- Links a robot's forearm fork to its wrist-pitch gear, and holds that gear's motor. Datum: wrist centre; x along the pitch axis, y forward.
- Fork: meets this part on the axis y −90, at x −8. It has a 45 mm recess, 2 deep, and on a 39 mm circle six M3 screws and a hole, at y −109.5, for a 3 mm dowel that is pressed into this part.
- Gear: on y 0, seat at x −65 facing +x, flange 70 mm wide and 18 thick, body 56 mm, six M3 on a 62 mm circle.
- Motor: on y −90, put in from −x. Two ears rest at x −78, screws M4 at y −63, z ±21. It slides 1.5 mm each way along y to tension the belt. Its 56 mm body and 55 mm boards reach x −47, plugs x −37.
- A harness runs from fork to motor and on to the gear. A cover closes the −x side, with eight M2.5 screws: at y −73 and −43, z ±30.5; y −12.5, z ±30; y 18, z ±26.
- The hand turns at x −46.
- Load: about 40 N m at the fork.
- 100 a year.

Two bearing-grade seats face opposite ways here and must stay parallel, or the belt between motor and gear rubs on its pulleys' flanges and wears. I mill the arm from a 6061-T6 block in two set-ups, one from each side; a casting would need the same cuts and a pattern too.

The body is an oblong, 160 x 70 mm and 31 thick, from x −78 to −47, so it clears the hand by 1 mm. The gear's flange sinks into an 18 mm step, and its body fits a 56 mm bore.

At the rear a stub rises to x −8. Inside it, a 59 mm bore takes the motor's boards and plugs, a 48 mm one the harness's bends, and a 24 mm hole lets the harness in from the fork. The stub's wall is 3.3 mm at its thinnest, and 11 mm of floor remain for the M3 threads.

The fork bears on the stub's 45 mm pilot face, where the screws are. The shoulder round it stays 0.2 mm clear, so only one face locates. A 26 mm channel leads the harness out of the rear bore. It ends at y −39, 11 mm short of the gear's bore, and from there the harness runs under the cover to the gear.

The part in build123d (millimetres):

```python
"""Wrist arm."""

import math
from dataclasses import dataclass
from build123d import *

PILOT = 2
FORK_ROWS = ((-10, 28, -10, -28, 28), (-6, 28.5, 10, -28, 28), (-3, 30, 32, -29, 30), (-2, 32, 49, -18, 31), (-3, 35, 55, 2, 31), (-8, 39, 49, 22, 32), (-19, 43, 41, 37, 33), (-31, 49, 36.5, 48, 34), (-35, 58, 35, 58, 35))
CABLE_HOLE = 24
WRIST_D, WRIST_SPAN = 70, 90  # the oblong arm, and the distance between its two barrels
WRIST_RIGHT = -47
WRIST_LEFT = -78
STUB_RELIEF = 0.2  # the fork bears on the stub's pilot face, where the screws are, and clears its shoulder by so much
WRIST_ROOMS, WRIST_CHANNEL = ((59, -36), (48, -19)), (26, -39, -51)  # bores for the motor; width, end and floor of the cable way
BELT_COVER_SCREWS = ((-73, 30.5), (-43, 30.5), (-12.5, 30), (18, 26))
EAR = (27, 21)
FIT = 0.02
FLAT = 0.5
SHIM, NIP = 0.2, 0.03
DISC_RISE = 2  # the clamp disc reaches so far into the inner ring
BOARD_T = 1.6
SPACER_H = 5.5


@dataclass(frozen=True)
class Board:
    """A servo board. Its power sockets lie flat, so that their cores clear the covers: the bus plugs go in from the middle, the motor's from the rim."""
    d: float
    notches: tuple  # angles, width, and the radius at which they begin; leads pass here
    bus: float  # radius at which the cores leave the two bus plugs
    motor: float  # and the motor's plug
    proud: float  # how far the plugs stand out of their sockets
    high: float  # of those cores above the board's underside
    small: float  # radius of the upright sockets of brake and reading board
    pegs: tuple = ()  # holes for the sockets' pegs: socket, radius, and offset across


DRIVE_BOARD = Board(63, ((180,), 11, 27), 9.4, 27.6, 7.7, 5.3, 24, (("motor", 15.3, 0), *((name, 21.7, across) for name in ("in", "out") for across in (-2.35, 2.35))))
WRIST_BOARD = Board(55, ((60, 180, 300), 9, 23.5), 13, 19, 1, 2.8, 22)


@dataclass(frozen=True)
class Size:
    """One frame size of joint drive. Along z, 0 is the face that seats on the link and the output looks up."""
    name: int  # of the strain wave gear
    torque: tuple  # rated and peak, N m
    spline: tuple  # circular spline: diameter, width, bolt circle, screws, thread, screw length
    cup: tuple  # flexspline: pitch diameter, depth, boss diameter, bore, bolt circle, thread, screw length, screws
    crossed: tuple  # output bearing: bore, outside, width, static rating in kN
    motor: tuple  # outside, stack, end winding, stator bore, rotor bore, N m
    ball: tuple  # rotor bearing: bore, outside, width, number
    brake: tuple  # diameter, height, N m, screw length, depth to which the motor's code ring reaches into it, bolt circle, disc, watts
    tube: tuple  # cable tube: outside, bore
    steady: tuple  # bearing at the cable tube's far end: bore, outside, width, number
    flange: tuple  # diameter, thickness, cap thickness, bolt circle, screws, thread, screw length, body diameter
    hub: tuple  # diameter, nose, bolt circle, thread, dowel, clamp disc diameter and thickness
    grams: tuple  # circular spline, flexspline, wave generator, stack, windings, rotor, bearing, brake

    face = property(lambda j: j.flange[1] + j.flange[2])
    out = property(lambda j: j.face + j.hub[1])
    race_top = property(lambda j: j.flange[1] - 1)
    race = property(lambda j: j.race_top - j.crossed[2])
    boss = property(lambda j: j.race - j.hub[6])
    wall = property(lambda j: j.boss - j.cup[1] - j.spline[1])
    front = property(lambda j: j.wall - 2)
    wall_back = property(lambda j: j.front - j.ball[2])
    stack = property(lambda j: j.wall_back - j.motor[2] - 1)
    lid = property(lambda j: j.stack - j.motor[1] - j.motor[2] - 1.5)
    lid_back = property(lambda j: j.lid - j.ball[2] - 2)
    end = property(lambda j: j.lid_back - 1.5)
    brake_back = property(lambda j: j.lid_back - j.brake[1])
    board = property(lambda j: j.brake_back - 2 * SPACER_H - BOARD_T)
    servo = property(lambda j: WRIST_BOARD if j.name == 14 else DRIVE_BOARD)
    seat_d = property(lambda j: j.ball[0] - 1)  # of the wave generator, the brake hub and the code ring
    flat = property(lambda j: j.seat_d / 2 - FLAT)  # from the axis to the flat that drives them
    shoulder_d = property(lambda j: j.ball[0] + (2.5 if j.ball[0] < 20 else 3.4))
    nip = property(lambda j: j.race_top + SHIM - NIP)  # where hub and cap bear on the shims
    foot = property(lambda j: j.race + DISC_RISE)  # of the hub
    cam_top = property(lambda j: j.wall + j.spline[1])
    tube_top = property(lambda j: j.boss + 11)
    code_seat = property(lambda j: j.tube[0] - 0.2)  # ground on the cable tube's end


SMALL = Size(14, (7.8, 28), (50, 6, 44, 6, 3, 12), (35.56, 18.5, 23, 11, 17, 4, 16, 6), (30, 55, 10, 8.36), (50, 8, 4, 35, 26, 0.25), (15, 24, 5, 6802), (49, 11, 0.3, 14, 7, 43, 36, 6), (9, 7), (12, 18, 4, 6701),
             (70, 13, 5, 62, 6, 3, 20, 56), (45, 3, 39, 3, 3, 37, 3), (45, 18, 24, 50, 33, 33, 120, 100))
WRIST_SEAT = WRIST_RIGHT - SMALL.face
PITCH = {2.5: 0.45, 3: 0.5, 4: 0.7, 5: 0.8, 6: 1, 8: 1.25}
FLIP = Rot(180, 0, 0)


@dataclass(frozen=True)
class Holes:
    """Like holes. Each place lies on the face, with z pointing out of it."""
    places: list
    d: float  # of the drill, the reamer or the thread
    depth: float  # at full diameter
    through: bool = False
    thread: float = 0  # tapped length
    head: tuple = ()  # diameter and depth of a counterbore
    cone: float = 0  # diameter of a countersink
    reamed: bool = False
    pitch: float = 0  # if not coarse

    @property
    def core(self):
        return round(self.d - (self.pitch or PITCH[self.d]), 2) if self.thread else self.d

    def from_behind(self):
        """The same through holes, seen from their other end."""
        return Holes([p * Pos(0, 0, -self.depth) * FLIP for p in self.places], self.d, self.depth, True)


def circle(pcd, angles, on=Location()):
    """Places on a bolt circle; a number in place of the angles spaces so many evenly about the x axis."""
    angles = [(k + 0.5) * 360 / angles for k in range(angles)] if isinstance(angles, int) else angles
    return [on * Rot(0, 0, a) * Pos(pcd / 2, 0, 0) for a in angles]


def frame(origin, z, x):
    return Location(Plane(origin, x_dir=x, z_dir=z))


def tapped(places, m, thread, **more):
    return Holes(places, m, thread + 3.5 * PITCH[m], thread=thread, **more)


def tapped_through(places, m, depth, **more):
    return Holes(places, m, depth, True, depth, **more)


def drill(*patterns):
    """Cuts patterns of holes into the part that is being built."""
    for h in patterns:
        r, above = h.core / 2, 2 if h.cone else 0.5
        points = [(0, above)]
        if h.cone:
            points += [(h.cone / 2 + above, above), (r, r - h.cone / 2)]
        else:
            floor = -h.head[1] if h.head else 0
            points += [(h.head[0] / 2, above), (h.head[0] / 2, floor), (h.d / 2, floor)] if h.head else [(h.d / 2, above)]
        if h.through:
            points += [(h.d / 2, -h.depth - above), (0, -h.depth - above)]
        else:
            points += [(h.d / 2, -h.thread), (r, -h.thread)] if h.thread else []
            points += [(r, -h.depth), (0, -h.depth - (0.6 if h.cone else 0.364) * r)]  # a drill's point of 118 or 140 degrees
        tool = Solid.revolve(Face(Wire.make_polygon([(x, 0, z) for x, z in points])), 360, Axis.Z)
        with Locations(*h.places):
            add(tool, mode=Mode.SUBTRACT)


def eased(line):
    """A line of (diameter, z) points; a third number breaks that corner by so much."""
    out = []
    for k, p in enumerate(line):
        if len(p) == 2:
            out.append(p)
            continue
        for q in (line[k - 1], line[(k + 1) % len(line)]):
            f = p[2] / math.hypot((q[0] - p[0]) / 2, q[1] - p[1])
            out.append((round(p[0] + (q[0] - p[0]) * f, 3), round(p[1] + (q[1] - p[1]) * f, 3)))
    return out


def section(line):
    """Half the cut through a round piece, to be revolved about z."""
    return Face(Wire.make_polygon([(d / 2, 0, z) for d, z in eased(line)]))


def mount_places(j, z=0):
    return circle(j.flange[3], j.flange[4], Pos(0, 0, z))


def hub_face_holes(j, on, thickness=0):
    """Six threads and a dowel hole, to which the next link is screwed; thickness: they run through."""
    m, places = j.hub[3], circle(j.hub[2], 6, on)
    dowel = circle(j.hub[2], (0,), on)
    if j.hub[2] < j.crossed[0]:
        return [tapped(places, m, 2 * m + 1), Holes(dowel, j.hub[4] - FIT / 2, 7, reamed=True)]
    threads = tapped_through(places, m, thickness) if thickness else Holes(places, m, 7.1, thread=5.8)  # in the hub's thin rim they end short of the grease
    return [threads, Holes(dowel, j.hub[4] - FIT / 2, 5.5, reamed=True)]


def rod(d, low, high, on=Location()):
    return Solid.make_cylinder(d / 2, high - low, Plane(on * Pos(0, 0, low)))


WRIST_GEAR = frame((WRIST_SEAT, 0, 0), (1, 0, 0), (0, 1, 0))
WRIST_FACE = frame((WRIST_LEFT, 0, 0), (-1, 0, 0), (0, 1, 0))
STUB_X, STUB_ROOT = FORK_ROWS[0][0], WRIST_D - 0.4
STUB_SHOULDER = STUB_X - STUB_RELIEF
STUB_HUB = frame((STUB_X + PILOT, -WRIST_SPAN, 0), (1, 0, 0), (0, -1, 0))
STEP_R, STEP_Y = SMALL.flange[0] / 2 + 0.4, -12  # the gear's flange lies in this step


def belt_cover_spots():
    return [WRIST_FACE * Pos(y, side * z, 0) for y, z in BELT_COVER_SCREWS for side in (1, -1)]


def ear_spots():
    return [WRIST_FACE * Pos(EAR[0] - WRIST_SPAN, side * EAR[1], 0) for side in (1, -1)]


def wrist_holes():
    right = [tapped([WRIST_GEAR * p for p in mount_places(SMALL)], 3, 6.5), *hub_face_holes(SMALL, STUB_HUB, STUB_X + PILOT - WRIST_ROOMS[1][1])]
    return right, [tapped(belt_cover_spots(), 2.5, 6), tapped(ear_spots(), 4, 9)]


def wrist_outline():
    with BuildSketch() as outline:
        with Locations((-WRIST_SPAN / 2, 0)):
            SlotCenterToCenter(WRIST_SPAN, WRIST_D)
    return outline.sketch


def wrist_channel():
    with BuildSketch() as channel:
        with Locations((WRIST_CHANNEL[1], 0)):
            RectangleRounded(WRIST_SPAN / 2, WRIST_CHANNEL[0], 9, align=(Align.MAX, Align.CENTER))
    return channel.sketch


rear = frame((0, -WRIST_SPAN, 0), (1, 0, 0), (0, 1, 0))
with BuildPart() as arm:
    with BuildSketch(Plane.YZ.offset(WRIST_LEFT)):
        add(wrist_outline())
    extrude(amount=WRIST_RIGHT - WRIST_LEFT)
    stub = [(0, WRIST_RIGHT), (STUB_ROOT, WRIST_RIGHT), (2 * FORK_ROWS[0][4], STUB_SHOULDER), (SMALL.hub[0] - FIT, STUB_SHOULDER), (SMALL.hub[0] - FIT, STUB_X + PILOT, 0.4), (0, STUB_X + PILOT)]
    revolve(section(stub).moved(rear), Axis(rear))
    with BuildSketch(Plane.YZ.offset(WRIST_SEAT)):
        Circle(STEP_R)
        with Locations((STEP_Y, 0)):
            Rectangle(WRIST_D, 2 * WRIST_D, align=(Align.MIN, Align.CENTER))
    extrude(amount=SMALL.face, mode=Mode.SUBTRACT)
    revolve(section([(0, 0), (SMALL.flange[7] + 1, 0), (SMALL.flange[7], -0.5), (SMALL.flange[7], WRIST_LEFT - WRIST_SEAT), (0, WRIST_LEFT - WRIST_SEAT)]).moved(WRIST_GEAR), Axis(WRIST_GEAR), mode=Mode.SUBTRACT)
    for d, floor in (*WRIST_ROOMS, (CABLE_HOLE, 0)):  # rooms of the motor with its boards and plugs, and of the harness's bends; then the harness's hole to the fork
        add(rod(d, WRIST_LEFT, floor, rear), mode=Mode.SUBTRACT)
    with BuildSketch(Plane.YZ.offset(WRIST_LEFT)):
        add(wrist_channel())
    extrude(amount=WRIST_CHANNEL[2] - WRIST_LEFT, mode=Mode.SUBTRACT)
    drill(*wrist_holes()[0], *wrist_holes()[1])

result = arm.part
```
